Our tap-off box hangs on two trunking rails and must not come off, or go on, while it is switched on. Beside each rail a 12 mm steel shaft sticks out 50 mm behind the box's back. The breaker's handle turns it by 90 degrees. Design the piece on that shaft which does the blocking, two a box and 4,000 a year.

From the shaft's axis, the rail's edge is 20 mm away. With the box home, the rail's front face is 10 mm behind the back, and the rail is 3 mm thick. The shaft has 0.7 mm of end play. At ON the piece points at the rail; at OFF it lies along it and must be clear.

While the box is not home, the rail sits further back, anywhere in hooks that are 50 mm deep. The shaft must then be unable to reach ON, even if somebody forces it with 15 N m. Indoor factory air.

A plain plate welded along the shaft can do both jobs: stand behind the rail when the box is home, and run into it when it is not.

Its front edge is 14 mm behind the back. That leaves 1 mm behind the rail, and still 0.3 when the shaft's end play is used up. It reaches 35 mm from the axis, so it overlaps the rail by 15 mm. From its front edge it fills the depth back to 50 mm, the end of the hooks, so a rail that sits too far back always meets it.

When the handle is forced, the tip strikes the rail's edge: 15 N m / 35 mm = 430 N across the plate. At the weld, 29 mm from the tip, that gives 430 x 29 / 150 mm³ = 83 MPa in 5 mm plate, well within S355.

It is laser cut, with its outer corners rounded to 2 mm, and zinc plated together with the shaft after welding.

The part in build123d (millimetres):

```python
"""Lock flag. At ON it stands close behind the rail and fills the whole depth of the hooks.

So the box can be neither pulled off nor hooked on, and can be switched on only when it is home."""

from build123d import *

RAIL_T = 3
RAIL_GAP = 10
HOOK = 50
SHAFT_D = 12
FLAG_R = 35
FLAG_T = 5
FLAG_PLAY = 1

near = RAIL_GAP + RAIL_T + FLAG_PLAY
with BuildPart() as flag:
    with BuildSketch() as outline:
        with Locations((SHAFT_D / 2, near)):
            Rectangle(FLAG_R - SHAFT_D / 2, HOOK - near, align=Align.MIN)
        fillet(outline.vertices().group_by(Axis.X)[-1], 2)
    extrude(amount=FLAG_T / 2, both=True)

result = flag.part
```
